Four openings in the robot need closing against dust and splashes, and one part should serve them all: two in the lower arm, one in the forearm, one on the balancer's lid.

The three arm openings are 58 x 90 with corners of 22. The lid has a 27 hole there, with an M12 thread 32 to either side of it along the long direction. Around each opening, four M6 threads stand at ±33 and ±56 from its centre. A foam gasket goes underneath, and a steel sleeve round each screw limits its squeeze to 2 mm.

Fitters take the covers off to reach cables and screws. They carry no load beyond the gasket's push and an occasional knock. Yearly need: 1,200.

Nothing here calls for a formed or cast cover: the faces are flat and the sleeves take the screws' force. A flat blank of S235, laser-cut from 2 mm sheet and painted, does the job without tooling. Two millimetres keep the plate flat between screws 112 apart, over foam that pushes back all round.

The outline is 90 x 140. Around the 58 x 90 opening that leaves a land of 16 along the sides and 25 at the ends, enough for gasket and screws. On the balancer's lid it also covers the hole and both M12 threads, which span 76. Corners of 20 leave no sharp point where people reach past the arm.

Four 6.6 holes at ±33 and ±56 give the M6 screws 0.3 of play all round. The plate is symmetrical, so it fits either way up.

The model, in CadQuery:

```python
"""Access plate."""

import cadquery as cq

CLEARANCE = {3: 3.4, 4: 4.5, 5: 5.5, 6: 6.6, 8: 9, 10: 11, 12: 13.5, 16: 17.5, 20: 22}
SHEET = 2
ACCESS_COVER = (90, 140, 20)
ACCESS_HOLES = [(33, 56), (-33, 56), (-33, -56), (33, -56)]

width, height, radius = ACCESS_COVER

result = (
    cq.Workplane("XY")
    .rect(width, height)
    .extrude(SHEET)
    .edges("|Z")
    .fillet(radius)
    .pushPoints(ACCESS_HOLES)
    .circle(CLEARANCE[6] / 2)
    .cutThruAll()
)
```
